Rotor of a 92 mm server fan: up to 2,500 rpm, about 97 m³/h in free air, anticlockwise seen from the inlet. UL 94 V-0. Datum: shaft axis at the frame's outlet face, z toward the inlet.

The frame's bore has a radius of 43.7 mm at its narrowest. Struts and motor dish reach up to z = 5.2, and the inlet face lies at z = 25.

Two steel pieces must be joined to it, on one axis. One is the shaft, whose knurled end, 3.2 mm in diameter, runs from z = 17.5 to 21.7. The other is the motor's cup, 27 mm in diameter, open at z = 7.4 and closed at z = 21.4, with walls 0.5 mm thick and a 5 mm hole in its end. A bearing tube below the shaft's knurl ends at z = 17.

Balance can be corrected afterwards. We need 40,000 a year.

Moulding the plastic round both steel pieces puts them on one axis, since the mould's core holds them, and saves two joints. PBT-GF30 V0 is stiff, hardly creeps and meets the fire rating.

The hub grips the cup from outside. Its plastic runs on through the cup's 5 mm hole into a boss 6.4 mm in diameter, which clamps the hole's edge and surrounds the shaft's knurl. The boss ends 0.5 mm above the bearing tube, and the hub's rim at z = 6 runs 0.8 mm above the dish.

Seven blades reach a radius of 43 mm, 0.7 mm from the bore. They thin from about 2 mm at the hub to 1.5 mm at the tip, which keeps mass and pull at the root low; a 2 mm blend strengthens the root. Seen along the axis no blade covers the next, so the mould opens straight, without slides.

The part in CadQuery (millimetres):

```python
"""Impeller."""

import math

import cadquery as cq

FAN = 91.5
FAN_T = 25
LEAN = 0.1
FLOOR_Z = 3.5
THRUST_T = 0.5
SHAFT_L, KNURL_D, KNURL_L = 17.7, 3.2, 4.2  # the hub is moulded round the knurl
SHAFT_Z = FLOOR_Z + THRUST_T
SHELL_D, SHELL_H, SHELL_T, SHELL_R = 27, 14, 0.5, 1.5  # the mould centres shell and shaft, and the hub is moulded round both
SHELL_Z, SHELL_HOLE = 7.4, 5  # the hub's boss grips the edge of this hole
HUB_R, HUB_FOOT_R, HUB_Z, HUB_TOP, HUB_EDGE = 15.4, 16, 6, 23, 1.2
HUB_T = HUB_TOP - SHELL_Z - SHELL_H
BOSS_D, RELIEF_R = 6.4, 14.9
GATE_D, GATE_DIMPLE, MARK_D, MARK_AT, DENT = 1.5, 3, 2.2, (-1.8, -10), 0.3
BLADES, BLADE_ANGLE, TIP_R, BLEND_R = 7, 66, 43, 2
LEAD_Z, TRAIL_Z = 21.3, 7
BLADE_ROWS = [  # station, leading edge, trailing edge, camber, thickness
    (12, 6.3, -4, 0.55, 1.5),
    (20, 6.7, -8.3, 0.5, 1.25),
    (28, 8.7, -10, 0.45, 1.1),
    (36, 12.7, -8.5, 0.4, 1),
    (44, 16, -4.3, 0.35, 0.9),
]
AEROFOIL = [(0, 0.6), (0.08, 1.3), (0.3, 2), (0.65, 2), (1, 1.1)]  # share of the chord, height
TIP_CORNERS = [((35.5, 13), (40, 12.6), (42.4, 8.5)), ((39.5, -7.2), (41.8, -5.4), (43, -2.5))]  # arcs that round the tip
FLOW_ARCS, FLOW_W, FLOW_DEEP = [(37, -10, 11), (38.8, -8, 11), (40.6, -6, 11)], 0.7, 0.2  # flow channels near the tip: radius, start, sweep


def polar(r, angle):
    return r * math.cos(math.radians(angle)), r * math.sin(math.radians(angle))


def camber_point(row, share, side=0):
    """(y, z) on a blade's section: on its middle line, or on its inlet (1) or outlet (-1) face."""
    _, lead, trail, camber, thick = row
    height = dict(AEROFOIL)[share] * thick if side else 0
    return lead + (trail - lead) * share, LEAD_Z + (TRAIL_Z - LEAD_Z) * share * (1 - camber + camber * share) + side * height / 2


def blade():
    sections = []
    for row in BLADE_ROWS:
        upper, lower = ([camber_point(row, share, side) for share, _ in AEROFOIL] for side in (1, -1))
        section = cq.Workplane("YZ", origin=(row[0], 0, 0)).spline(upper).lineTo(*lower[-1]).spline(lower[::-1]).close()
        sections.append(section.val())
    trim = cq.Workplane().circle(TIP_R).circle(RELIEF_R - 0.4).extrude(FAN_T)
    for start, middle, end in TIP_CORNERS:
        trim = trim.cut(
            cq.Workplane()
            .moveTo(*start)
            .threePointArc(middle, end)
            .lineTo(2 * middle[0], 8 * middle[1])
            .close()
            .extrude(FAN_T)
        )
    body = cq.Workplane(obj=cq.Solid.makeLoft(sections)).intersect(trim)

    channels = cq.Workplane()
    for r, start, span in FLOW_ARCS:
        inner, outer, end = r - FLOW_W / 2, r + FLOW_W / 2, start + span
        channels = (
            channels.moveTo(*polar(inner, start))
            .threePointArc(polar(inner, start + span / 2), polar(inner, end))
            .tangentArcPoint(polar(outer, end), relative=False)
            .tangentArcPoint(polar(outer, start), relative=False)
            .tangentArcPoint(polar(inner, start), relative=False)
            .close()
        )
    channels = channels.extrude(FAN_T).cut(body.translate((0, 0, -FLOW_DEEP)))
    return body.cut(channels.solids().sort(lambda s: s.Center().z)[-len(FLOW_ARCS):])


def blended_blade():
    """The blade with a blend at its root, which ends at the blade's edges so that the mould can part there."""
    (x0, lead0, trail0, *_), (x1, lead1, trail1, *_) = BLADE_ROWS[:2]
    root = cq.selectors.BoxSelector((0, -x1, 0), (x1, x1, FAN_T), boundingbox=True)
    bounds = (
        cq.Workplane(origin=(0, 0, HUB_Z))
        .polyline([(x0, lead0 + 0.1), (x0, trail0 - 0.1), (x1, trail1 - 0.2), (x1, -TIP_R), (FAN, 0), (x1, TIP_R), (x1, lead1 + 0.1)])
        .close()
        .extrude(HUB_TOP - HUB_Z - HUB_EDGE / 2)
        .cut(cq.Workplane().circle(RELIEF_R - 0.4).extrude(FAN_T))
    )
    return (
        cq.Workplane()
        .circle(RELIEF_R - 0.05)
        .extrude(FAN_T)
        .rotate((0, 0, 0), (0, 0, 1), 180)
        .union(blade())
        .edges(root)
        .fillet(BLEND_R)
        .intersect(bounds)
    )


def blade_shadow():
    """All that lies behind a blade's middle line, down to the hub's rim."""
    sections = []
    for row in BLADE_ROWS:
        line = [camber_point(row, share) for share in (-0.02, 0.3, 0.65, 1.02)]
        section = (
            cq.Workplane("YZ", origin=(row[0], 0, 0))
            .spline(line)
            .lineTo(line[-1][0] - 0.05, HUB_Z - 1)
            .lineTo(line[0][0] + 0.15, HUB_Z - 1)
            .close()
        )
        sections.append(section.val())
    return cq.Workplane(obj=cq.Solid.makeLoft(sections))


ceiling, bore = HUB_TOP - HUB_T, SHELL_D / 2
boss_z, one_blade = SHAFT_Z + SHAFT_L - KNURL_L, blended_blade()
# behind the blades the hub's draft runs the other way
relief = blade_shadow().cut(
    cq.Solid.makeCone(RELIEF_R, HUB_R - 0.05, HUB_TOP - HUB_Z + 2, pnt=cq.Vector(0, 0, HUB_Z - 2))
)

hub = (
    cq.Workplane("XZ")
    .moveTo(0, HUB_TOP)
    .lineTo(0, boss_z)
    .lineTo(BOSS_D / 2, boss_z)
    .lineTo(BOSS_D / 2 + LEAN, ceiling - SHELL_T)
    .lineTo(SHELL_HOLE / 2, ceiling - SHELL_T)
    .lineTo(SHELL_HOLE / 2, ceiling)
    .lineTo(bore - SHELL_R - SHELL_T, ceiling)
    .tangentArcPoint((bore, ceiling - SHELL_R - SHELL_T), relative=False)
    .lineTo(bore, SHELL_Z)
    .lineTo(bore + LEAN, HUB_Z)
    .lineTo(HUB_FOOT_R, HUB_Z)
    .lineTo(HUB_R, HUB_TOP)
    .close()
    .revolve(360, (0, 0, 0), (0, 1, 0))
    .edges(">Z")
    .fillet(HUB_EDGE)
)

places = cq.Workplane().polarArray(0, BLADE_ANGLE, 360, BLADES)
dents = (
    cq.Workplane(origin=(0, 0, HUB_TOP))
    .circle(GATE_DIMPLE / 2)
    .circle(GATE_D / 2)
    .moveTo(*MARK_AT)
    .circle(MARK_D / 2)
    .extrude(-DENT)
)
knurl = cq.Workplane(origin=(0, 0, boss_z)).circle(KNURL_D / 2).extrude(KNURL_L)

impeller = (
    hub.cut(places.eachpoint(lambda place: relief.val().moved(place)))
    .union(places.eachpoint(lambda place: one_blade.val().moved(place)))
    .cut(dents)
    .cut(knurl)
)

result = impeller
```
